- Closes the service opening in a robot's cast-iron upper arm, and carries a hose clamp on its outside.
- Opening: 220 mm across, in a flat rim 260 mm across that can be drilled and tapped. Datum: the opening's centre and the rim's face.
- Behind it, bolt heads on a 190 mm circle end 2 mm below the rim's face.
- The clamp stands 38 mm to the rear and 85 mm up from the centre. It has a foot 5 mm thick and one M8 × 14 screw, and holds two 40 mm conduits whose middles lie 32 and 80 mm off the cover.
- The conduits tug at the clamp each time the arm swings.
- It comes off when the joint is serviced.
- Weld spatter and splashed water outside.
- 400 needed a year.

With bolt heads only 2 mm behind the rim, there is no room for a nut or boss under the clamp. The plate itself has to hold the thread. I make it 8 mm thick, which gives the M8 screw a full diameter of engagement; its end stands out just 1 mm behind.

A flat disc needs no die, so it is laser-cut from S235, then drilled, countersunk and tapped in a jig, tumbled and painted. At 252 mm across it stays 4 mm inside the rim's edge and overlaps the opening by 16 mm all round.

Six countersunk M5 screws on a 236 mm circle run down the middle of that overlap. Their heads lie flush, so the moving conduits have nothing to catch on. There is no gasket: the plate keeps spatter out, but water can seep past it.

The model, in OpenSCAD:

```openscad
// Shoulder cover.

$fn = 96;

CLEAR = 5.5;      // M5
SUNK_HEAD = 2.24; // ISO 10642: head over thread

SHOULDER_COVER_T = 8;
SHOULDER_COVER_D = 252;
SHOULDER_COVER_SCREWS = 6;
SCREW_CIRCLE_D = 236;
SCREW_M = 5;
COVER_CLAMP = [-38, 85];
CLAMP_SCREW_M = 8;

eps = 0.01;

module bore(d, z0, z1) {
    translate([0, 0, z0])
        cylinder(d = d, h = z1 - z0);
}

// Clearance hole with a 90 degree countersink, its mouth at z = grip.
module countersunk(m, grip) {
    head_r = SUNK_HEAD * m / 2;
    bore(CLEAR, -1, grip + 1);
    translate([0, 0, grip - head_r])
        cylinder(r1 = 0, r2 = head_r + eps, h = head_r + eps);
}

difference() {
    cylinder(d = SHOULDER_COVER_D, h = SHOULDER_COVER_T, $fn = 360);

    for (k = [0 : SHOULDER_COVER_SCREWS - 1])
        rotate([0, 0, 360 * k / SHOULDER_COVER_SCREWS])
            translate([SCREW_CIRCLE_D / 2, 0, 0])
                countersunk(SCREW_M, SHOULDER_COVER_T);

    // Tapped hole for the clamp
    translate(COVER_CLAMP)
        bore(CLAMP_SCREW_M, -1, SHOULDER_COVER_T + 1);
}
```
